- Base frame of a shelf-carrying warehouse robot. Datum: floor, midway between the drive wheels; nose at −x. Sizes in mm.
- Lift column: 156 spigot, 218 foot at z = 50, eight M8 on 176; 6.2 kN down, 890 N m tilting.
- Guides at (±140, ±100): 68 flanges at z = 50, four M6 on 56.
- 20 mm rods at (±140, ±300) and (−140, ±232): feet at z = 36, M8 from below.
- Wheels 200 × 46 at (0, ±300) drop out downward.
- Casters at (±275, ±222) sweep 170 circles. Seats at z = 50, M8 at ±36, ±98 about each; 3 kN each in braking.
- Battery 200 × 216 at x = 295, on a mat at z = 30.
- Covers: 950 circle cut at y = ±351; M5 at z = 57, x = ±152 and ±19° at the ends.
- Tray, charging block, battery strap, camera mast and sensor bracket also screw on.
- Bumpers: 18 high, glued round both ends at z = 35; their 8 mm lead sockets pass through the edge at z = 39, 25° off the x axis, toward −y at the nose and +y at the tail.
- Underside at least 16 above the floor.
- 400 a year, indoors.

Nearly everything bolts to this piece at one height, so I want one stiff body with one milled plane. Welded plate would need many ribs and would warp. At 400 a year a sand casting in A356 gives ribs, edge and screw lugs in one piece.

The floor is 10 mm thick, from z = 20 to 30, inside an edge that rises to 48 with a 12 mm rim. Ribs are 20 mm wide, and the middle under the column stays solid, because the lift's load and tilting moment enter there. Pads rise to z = 50, so facing the top touches only these. Inner cast walls have 2° of draft, the outer edge 1°.

Caster wells are 176 mm across, 3 mm clear of the sweep all round. Wheel wells of 210 × 62 mm let a wheel slide off its pilot and drop. Rods stand in 14 mm deep bores, and screw heads from below sink 9 mm into the underside, so nothing hangs lower than the floor plate. Lugs up to z = 67 carry the cover screws.

The model, in CadQuery:

```python
"""Chassis."""

import math
import cadquery as cq

BODY_R, HALF_W, CORNER_R = 475, 351, 30
DRAFT = 1  # the walls lean in so that they leave their tools
UNDER, BAND = 20, 48
WALL = 3.1
COVER_SCREW_Z = 57
SIDE_SCREW_X = 152
END_SCREW_ANGLE = 19
BUMPER_LEAD_ANGLE = 25
BUMPER_LEAD_Z = 39
FLOOR, PAD, RIM, RIB, RIB_X, RIB_Y, CAST_DRAFT = 30, 50, 12, 20, 140, 120, 2
WHEEL_WELL, EYE_D, SOCKET_Z, SUNK_Z = (210, 62), 140, 36, 29  # a wheel drops out through its well
LUG_W = 26
LUG_T = 20
LUG_TOP = 67
LUG_THREAD = 11
BUMPER_HOLE = 9
REGISTER = 5
MAST_Z, MAST_POCKET, MAST_POCKET_X, MAST_DOWEL, MAST_THREAD = 32, (74, 44), -87, (5, 12), 12
DOWEL_PRESS = 0.02
CASTER_X = 275
CASTER_Y = 222
CASTER_WELL = 176
SEAT_L = 108
SEAT_FOOT = 20
SEAT_PITCH = 72
SEAT_SPAN = CASTER_WELL / 2
WHEEL_Y = 300
ROD_D = 20
POST_Y = 232
ROD_PLAY = 0.03
COLUMN_SPIGOT = 156
COLUMN_PCD = 176
GUIDE_Y = 100
GUIDE_PCD = 56
SENSOR_Y = -170
BATTERY_X = 295
BATTERY = (200, 216, 170)
STRAP_W = 144
STRAP_HOLES = (234, 124)
BLOCK_X = 436
BLOCK = (25, 150, 106)
BLOCK_SCREWS = 110
SPACERS = [(x, side * y) for x, y in ((-214, RIB_Y), (-425, RIB_Y), (-214, 320)) for side in (-1, 1)]
PITCH = {3: 0.5, 4: 0.7, 5: 0.8, 6: 1, 8: 1.25}
CLEAR = {3: 3.4, 4: 4.5, 5: 5.5, 6: 6.6, 8: 9}
COUNTERBORE = 15
LEAD_IN = 0.5
SIDES = {"left": -1, "right": 1}


def polar(r, angle):
    return r * math.cos(math.radians(angle)), r * math.sin(math.radians(angle))


def circle_of(d, count, start=0, about=(0, 0)):
    return [(about[0] + x, about[1] + y) for x, y in (polar(d / 2, start + k * 360 / count) for k in range(count))]


def corners(length, width, about=(0, 0)):
    return [(about[0] + i * length / 2, about[1] + j * width / 2) for i in (-1, 1) for j in (-1, 1)]


def lean(z):
    """How far the drafted wall has come in at that height."""
    return (z - UNDER) * math.tan(math.radians(DRAFT))


CASTERS = corners(2 * CASTER_X, 2 * CASTER_Y)
SEAT_HOLES = corners(SEAT_PITCH, CASTER_WELL + SEAT_FOOT)
SEAT_SCREWS = [(x + dx, y + dy) for x, y in CASTERS for dx, dy in SEAT_HOLES]
CAP_HOLES = [(-RIB_X, WHEEL_Y), (RIB_X, WHEEL_Y), (-RIB_X, POST_Y)]
RODS = [(x, side * y) for side in SIDES.values() for x, y in CAP_HOLES]
GUIDES = corners(2 * RIB_X, 2 * GUIDE_Y)
GUIDE_SCREWS = [p for at in GUIDES for p in circle_of(GUIDE_PCD, 4, 0, at)]
COLUMN_SCREWS = circle_of(COLUMN_PCD, 8, 22.5)
MAST_SCREWS, MAST_DOWELS = [(-84, -11), (-106, 11)], [(-84, 11), (-106, -11)]
BRACKET_SCREWS = [(-RIB_X, SENSOR_Y - 18), (-RIB_X, SENSOR_Y + 18)]
STRAP_SCREWS = corners(*STRAP_HOLES, (BATTERY_X, 0))
BLOCK_HOLES = [(BLOCK_X + BLOCK[0] / 2, side * BLOCK_SCREWS / 2) for side in (-1, 1)]
PADS = ([((x - math.copysign(7, x), y + k * (SEAT_SPAN + SEAT_FOOT / 2)), SEAT_L + 16, SEAT_FOOT + 2, 4) for x, y in CASTERS for k in (-1, 1)]
        + [(at, 40, 40, 20) for at in RODS] + [(at, 68, 68, 34) for at in GUIDES] + [(at, 16, 16, 8) for at in SPACERS if at[0] < -CASTER_X]
        + [((BATTERY_X + k * STRAP_HOLES[0] / 2, 0), 22, STRAP_W, 8) for k in (-1, 1)]
        + [((-RIB_X, SENSOR_Y), 16, 52, 6), ((BLOCK_X + BLOCK[0] / 2, 0), BLOCK[0], BLOCK[1], 6)])
COLUMN_PAD_D = 222


def on(points, z):
    return [cq.Location((x, y, z)) for x, y in points]


def under(points, z):
    return [cq.Location((x, y, z), (1, 0, 0), 180) for x, y in points]


def cut_at(part, places, tool):
    return part.cut(cq.Compound.makeCompound([tool.moved(p) for p in places]))


def holes(part, places, d, depth, above=0.0):
    """Plain holes, each down its place's z."""
    return cut_at(part, places, cq.Solid.makeCylinder(d / 2, depth + above, cq.Vector(0, 0, -depth)))


def tapped(part, places, d, depth, above=0.0):
    """Blind threads, drilled three pitches deeper."""
    part = holes(part, places, d, depth, above)
    return holes(part, places, d - PITCH[d], depth + 3 * PITCH[d])


def lead_in(part, places, d, size=LEAD_IN):
    return cut_at(part, places, cq.Solid.makeCone(d / 2, d / 2 + size, size, cq.Vector(0, 0, -size)))


def patch(length, width, radius):
    if 2 * radius == length == width:
        return cq.Sketch().circle(radius)
    return cq.Sketch().rect(length, width).reset().vertices().fillet(radius).reset()


def plan(inset):
    r, w = BODY_R - inset, HALF_W - inset
    x = math.sqrt(r * r - w * w)
    outline = (
        cq.Workplane("XY")
        .moveTo(x, -w)
        .threePointArc((r, 0), (x, w))
        .lineTo(-x, w)
        .threePointArc((-r, 0), (-x, -w))
        .close()
        .val()
    )
    return cq.Sketch().face(outline.fillet2D(CORNER_R - inset, outline.Vertices()))


def body(inset, height):
    """The foot of the closed body, or what lies inset under its surface."""
    return cq.Workplane("XY", origin=(0, 0, UNDER)).placeSketch(plan(inset)).extrude(height, taper=DRAFT)


def sunk(outline, z, depth):
    """Pockets that narrow on their way down from z; the outline is alike on both sides of the x axis."""
    return (
        cq.Workplane("XY", origin=(0, 0, z))
        .placeSketch(outline)
        .extrude(depth, taper=CAST_DRAFT)
        .rotate((0, 0, z), (1, 0, z), 180)
    )


def on_wall(angle, z):
    """A place on the round wall, with z pointing out of it."""
    return cq.Location((0, 0, 0), (0, 0, 1), angle) * cq.Location((BODY_R - lean(z), 0, z), (0, 1, 0), 90 - DRAFT)


SIDE_SCREWS = [cq.Location((0, 0, 0), (0, 0, 1), a) * cq.Location((HALF_W - lean(COVER_SCREW_Z), y, COVER_SCREW_Z), (0, 1, 0), 90 - DRAFT)
               for a in (-90, 90) for y in (-SIDE_SCREW_X, SIDE_SCREW_X)]
NOSE_SCREWS, TAIL_SCREWS = ([on_wall(end + k * END_SCREW_ANGLE, COVER_SCREW_Z) for k in (-1, 1)] for end in (180, 0))
LUGS = [p * cq.Location((0, 0, -WALL)) for p in SIDE_SCREWS + NOSE_SCREWS + TAIL_SCREWS]
BUMPER_LEADS = [on_wall(end + BUMPER_LEAD_ANGLE, BUMPER_LEAD_Z) for end in (180, 0)]


def chassis_pockets():
    bays = (
        plan(RIM)
        .push([(-RIB_X, 0), (RIB_X, 0)])
        .rect(RIB, 2 * HALF_W, mode="s")
        .reset()
        .push([(0, -RIB_Y), (0, RIB_Y)])
        .rect(2 * BODY_R, RIB, mode="s")
        .reset()
        .push([(BODY_R - RIB_X, 0)])
        .rect(2 * BODY_R, 2 * RIB_Y, mode="s")
        .reset()
        .push([(BATTERY_X, 0)])
        .rect(BATTERY[0] + 8, 2 * RIB_Y - RIB)
        .reset()
        .push(CASTERS)
        .circle(SEAT_SPAN + 7, mode="s")
        .reset()
        .push(corners(2 * CASTER_X, HALF_W + RIB_Y))
        .rect(SEAT_L + 36, HALF_W - RIB_Y, mode="s")
        .reset()
        .push(RODS)
        .circle(23, mode="s")
        .reset()
        .push(corners(2 * RIB_X, 2 * GUIDE_Y + 8))
        .rect(76, 84, mode="s")
        .reset()
        .clean()
        .vertices()
        .fillet(6)
        .reset()
    )
    return sunk(bays, BAND, BAND - FLOOR).faces("<Z").edges().fillet(3.5)


def chassis_casting():
    """The chassis as cast, with the lugs for the covers."""
    casting = body(0, BAND - UNDER).cut(chassis_pockets())

    inside = body(WALL, LUG_TOP)
    for lug in LUGS:
        place = cq.Plane(lug)
        at, way = place.toWorldCoords((0, 0, -LUG_T / 2 + 3)), place.zDir
        post = (
            cq.Workplane(cq.Plane((at.x, at.y, FLOOR - 1), (way.x, way.y, 0), (0, 0, 1)))
            .placeSketch(patch(LUG_T + 8, LUG_W, 4))
            .extrude(LUG_TOP - FLOOR + 1, taper=CAST_DRAFT)
        )
        casting = casting.union(post.intersect(inside))

    for at, *size in PADS + [((0, 0), COLUMN_PAD_D, COLUMN_PAD_D, COLUMN_PAD_D / 2)]:
        pad = cq.Workplane("XY", origin=(*at, BAND)).placeSketch(patch(*size)).extrude(PAD - BAND, taper=CAST_DRAFT)
        casting = casting.union(pad)

    for points, d in ((CASTERS, CASTER_WELL), ([(0, 0)], EYE_D)):
        well = cq.Solid.makeCone(d / 2, d / 2 + 40 * math.tan(math.radians(CAST_DRAFT)), 40)
        casting = cut_at(casting, on(points, UNDER), well)

    wheel_wells = cq.Sketch().push([(0, -WHEEL_Y), (0, WHEEL_Y)]).rect(*WHEEL_WELL).reset().vertices().fillet(8).reset()
    return casting.cut(sunk(wheel_wells, FLOOR, FLOOR - UNDER))


CHASSIS_THREADS = [(8, 18, COLUMN_SCREWS), (6, 15, GUIDE_SCREWS + SPACERS + STRAP_SCREWS + BRACKET_SCREWS)]
SUNK_SCREWS = RODS + BLOCK_HOLES + SEAT_SCREWS

chassis = chassis_casting()
chassis = holes(chassis, on([(0, 0)], PAD), COLUMN_SPIGOT, REGISTER)
chassis = lead_in(chassis, on([(0, 0)], PAD), COLUMN_SPIGOT)
chassis = holes(chassis, on(RODS, PAD), ROD_D + ROD_PLAY, PAD - SOCKET_Z)
chassis = lead_in(chassis, on(RODS, PAD), ROD_D + ROD_PLAY)
chassis = holes(chassis, on(SUNK_SCREWS, PAD), CLEAR[8], PAD)
chassis = holes(chassis, under(SUNK_SCREWS, UNDER), COUNTERBORE, SUNK_Z - UNDER)
chassis = chassis.cut(
    cq.Workplane("XY", origin=(MAST_POCKET_X, 0, UNDER))
    .rect(*MAST_POCKET)
    .extrude(MAST_Z - UNDER)
    .edges("|Z")
    .fillet(11)
)
chassis = tapped(chassis, under(MAST_SCREWS, MAST_Z), 5, MAST_THREAD)
chassis = holes(chassis, under(MAST_DOWELS, MAST_Z), MAST_DOWEL[0] - DOWEL_PRESS, PAD - MAST_Z)
for d, depth, points in CHASSIS_THREADS:
    chassis = tapped(chassis, on(points, PAD), d, depth)
chassis = tapped(chassis, LUGS, 5, LUG_THREAD, 1)
chassis = holes(chassis, BUMPER_LEADS, BUMPER_HOLE, RIM + 3, 1)

result = chassis
```
